- Sets and holds the direction of one wheel on a light off-road robot.
- It links two bought rod ends. Each has a female M6 thread 14 deep, and its shank ends 30 from the ball's centre.
- The balls' centres lie 199.5 apart.
- Wheel alignment is set by this length, with an M6 lock nut 3 thick at each end.
- Load: 0.8 kN, push or pull, from the steering drive or a kerb.
- Sits in the open beside the wheel: water, grit, road salt.
- Four to a robot, 800 a year.

Between the shanks there are 199.5 − 60 = 139.5 mm to bridge. A rod of 162 mm therefore screws about 11 mm into each end and leaves nearly 3 mm of thread depth for shortening. Each end has 18 mm of M6 thread, enough for rod end, lock nut and adjustment.

Plain M6 studding would be cheaper, but pushed over 199.5 mm its 4.8 mm core buckles at about 1.2 kN, only half as much again as the load. An 8 mm rod buckles at π² × 193,000 × 201 / 199.5² = 9.6 kN. In the thread, 0.8 kN gives about 40 MPa.

So I take 8 mm bright bar and turn and thread only the ends. It is stainless, since adjustment would scrape a coating off the threads. 303 machines freely, but its sulphur lets road salt pit it, worst in the threads under the lock nuts. So the bar is 316, which is slower to machine but just as stiff. A short cone joins the two diameters.

The model, in OpenSCAD:

```openscad
// Tie rod.

$fn = 96;

TIE_ROD_D = 8;    // bright bar, stainless steel 316
TIE_ROD_L = 162;
TIE_THREAD = 18;
TIE_THREAD_D = 6;
TIE_CHAMFER = 0.7;

TIE_STEP = TIE_ROD_L / 2 - TIE_THREAD - 4;

// Half of the outline, as (radius, height), from the middle to the upper end.
TIE_ROD = [
    [0, 0],
    [TIE_ROD_D / 2, 0],
    [TIE_ROD_D / 2, TIE_STEP],
    [TIE_THREAD_D / 2, TIE_STEP + 1],
    [TIE_THREAD_D / 2, TIE_ROD_L / 2 - TIE_CHAMFER],
    [TIE_THREAD_D / 2 - TIE_CHAMFER, TIE_ROD_L / 2],
    [0, TIE_ROD_L / 2]
];

module outline() {
    // The lower half is the upper one mirrored, joined into a single polygon.
    upper = [for (k = [2 : len(TIE_ROD) - 1]) TIE_ROD[k]];
    lower = [for (k = [len(TIE_ROD) - 1 : -1 : 2]) [TIE_ROD[k][0], -TIE_ROD[k][1]]];
    polygon(concat(lower, upper));
}

rotate_extrude() outline();
```
